Where the open tube leg of an X-ray arch meets the crown, two bars join them. This is the lower one. Datum: the middle of the joint.

- Crown: a flat aluminium end plate, 200 wide and 12 thick, with M8 threads 51 to each side.
- Leg: two steel tubes, 25 across, are welded to the bar from below. Their centres lie 75 to each side.
- The bar should read as one of the leg's tubes.
- M8 x 35 button-head screws, heads 14 across, go in from the side away from the plate, after the leg has been welded and painted. The joint must clamp firmly and come apart for service.
- Load: about 0.5 kN, half the arch's weight, in any direction as the arch tilts.
- The ends are open to touch.
- 120 a year.

A tube would crush under M8 screws, so this bar is solid: 25 mm round mild steel, which welds to the leg and passes for one of its tubes.

Round steel on a flat plate touches only along a line and would rock. So a flat is milled, 2 mm deep along the whole bar, and opposite it a 16 mm spot face under each screw. That leaves 21 mm between two parallel faces; with the plate's 12 mm, a 35 mm screw uses the whole thread. The 9 mm holes at ±51 keep the heads nearly 5 mm clear of the tubes, so a key still gets in after welding.

At 192 long, the bar runs about 8 mm past the tubes, room for the weld all round, and stays within the plate's width. Its ends have drilled recesses, 18 across and 6 deep, and it is tumbled so that no edge is sharp.

The part in OpenSCAD (millimetres):

```openscad
// Lower cross bar.

$fn = 96;

TUBE_D = 25;
CROSS_L = 192;
CROSS_FLAT = 2;
CROSS_RECESS = [18, 6];  // diameter, depth
CLEAR = 9;  // M8
SIDES = [1, -1];
SCREW_X = 51;
SPOT_FACE_D = 16;
eps = 1;


// A blind hole down from z = 0 that ends in the drill's point.
module drilled(d, depth) {
    rotate_extrude()
        polygon([[0, eps], [d / 2, eps], [d / 2, -depth], [0, -depth - 0.3 * d]]);
}


// Places with z pointing out of the bar, toward the screw's head.
module cross_screws() {
    for (s = SIDES)
        translate([s * SCREW_X, CROSS_FLAT - TUBE_D / 2, 0])
            rotate([90, 0, 0])
                children();
}


module cross_ends() {
    for (s = SIDES)
        rotate([0, s * 90, 0])
            translate([0, 0, CROSS_L / 2])
                children();
}


// Solid, with a flat toward the end plate and a spot face under each screw, so that the screws clamp; its ends are recessed.
module cross_bar() {
    difference() {
        rotate([0, 90, 0])
            cylinder(d = TUBE_D, h = CROSS_L, center = true);
        translate([-CROSS_L, TUBE_D / 2 - CROSS_FLAT, -TUBE_D])
            cube([2 * CROSS_L, TUBE_D, 2 * TUBE_D]);
        cross_screws() {
            cylinder(d = SPOT_FACE_D, h = 2 * CROSS_FLAT);
            translate([0, 0, -TUBE_D])
                cylinder(d = CLEAR, h = TUBE_D + eps);
        }
        cross_ends()
            drilled(CROSS_RECESS[0], CROSS_RECESS[1]);
    }
}


cross_bar();
```
